This pin hangs the upper end of a spring balancer on the side of a robot's arm. Distances are from the arm's outer face. Inwards, the arm offers a 45 mm bore, 86 mm deep, and an M12 set screw with an 8.5 mm dog point that reaches the pin's side 64 mm in. Outwards, two taper roller bearings, 45 x 68 x 15 mm, have their outermost faces at 19.8 and 110.2 mm; a cap with a central M12 screw clamps them. A lip seal for a 55 mm shaft runs between 11 and 19 mm. The balancer pulls with 23.4 kN, square to the pin and 44 mm out, and rocks as the arm moves. We make 200 a year, two to a robot.

The pin is a cantilever, worst loaded at the arm's face: 23 400 x 44 = 1.03 kN m. At 45 mm diameter that is 115 MPa in bending, repeated with every move, so I use tempered 42CrMo4 bar.

It is turned in one piece, 198 mm long, and ground on its seats. The inner 85 mm is 45.04 mm in diameter, a press fit in the arm, so it cannot work loose under the rocking load. A 55 mm collar, 19.8 mm long, stops against the arm's face, carries the seal and forms the shoulder for the first bearing. Beyond it the seat is 44.98 mm, so the bearings slide on and the cap can set their preload.

The end stands 3 mm past the outer bearing to centre the cap, and has an M12 thread. A hole 8.6 mm wide and 5 mm deep in the side takes the dog point, which locks the pin endwise and against turning.

The model, in CadQuery:

```python
"""Anchor pin."""

import math
import cadquery as cq

LEAD = 1  # lead-in chamfer
FIT = 0.02
SNUG = 0.01
DOG_POINT, DOG_BITE = (8.5, 6), 5  # of an ISO 4028 M12 set screw, and how far it enters its pin
PITCHES = {12: 1.75}
TAP_DRILLS = {12: 10.2}

EAR_IN = 190
BALANCER_Y = 320
BRACKET_T = 152.4
BRACKET_RECESS = 42
SEAL_ROOM = 10
PIVOT_D = 45
ANCHOR_Y = 276
ANCHOR_SEAL_BORE = 55
ANCHOR_PILOT = 3
ANCHOR_LOCK_Y = 212
BOLT_SIZE, BOLT_LENGTH, BOLT_GRIP = 12, 30, 7.5  # grip: from under the head to the tapped face

BRACKET_Y = BALANCER_Y + BRACKET_T / 2
CONES_Y = (BRACKET_Y - BRACKET_T + BRACKET_RECESS + SEAL_ROOM, BRACKET_Y - SEAL_ROOM)  # the anchor bearings lie between the pin's collar and its cap
ANCHOR_COLLAR = CONES_Y[0] - ANCHOR_Y
ANCHOR_END = CONES_Y[1] + ANCHOR_PILOT - ANCHOR_Y
ANCHOR_START = EAR_IN + 1 - ANCHOR_Y

THREAD = BOLT_LENGTH - BOLT_GRIP + math.ceil(2 * PITCHES[BOLT_SIZE])
TAP_DEPTH = THREAD + math.ceil(3 * PITCHES[BOLT_SIZE])

# The three seats of the pin
ear_seat = (
    cq.Workplane("XY", origin=(0, 0, ANCHOR_START))
    .circle(PIVOT_D / 2 + 2 * SNUG)
    .extrude(-ANCHOR_START)
    .faces("<Z").edges().chamfer(LEAD)
)
collar = (
    cq.Workplane("XY")
    .circle(ANCHOR_SEAL_BORE / 2)
    .extrude(ANCHOR_COLLAR)
    .edges("%CIRCLE").chamfer(LEAD)
)
bearing_seat = (
    cq.Workplane("XY", origin=(0, 0, ANCHOR_COLLAR))
    .circle((PIVOT_D - FIT) / 2)
    .extrude(ANCHOR_END - ANCHOR_COLLAR)
    .faces(">Z").edges().chamfer(LEAD)
)
pin = collar.union(ear_seat).union(bearing_seat)

# Tapped hole for the cap's screw, with its thread at the major diameter
pin = pin.faces(">Z").workplane(origin=(0, 0, ANCHOR_END)).hole(TAP_DRILLS[BOLT_SIZE], TAP_DEPTH)
pin = pin.faces(">Z").workplane(origin=(0, 0, ANCHOR_END)).hole(BOLT_SIZE, THREAD)

# Hole for the dog point of the locking screw
lock = (
    cq.Workplane("YZ", origin=(PIVOT_D / 2 - DOG_BITE, 0, ANCHOR_LOCK_Y - ANCHOR_Y))
    .circle((DOG_POINT[0] + 0.1) / 2)
    .extrude(DOG_BITE + 0.5)
)

result = pin.cut(lock)
```
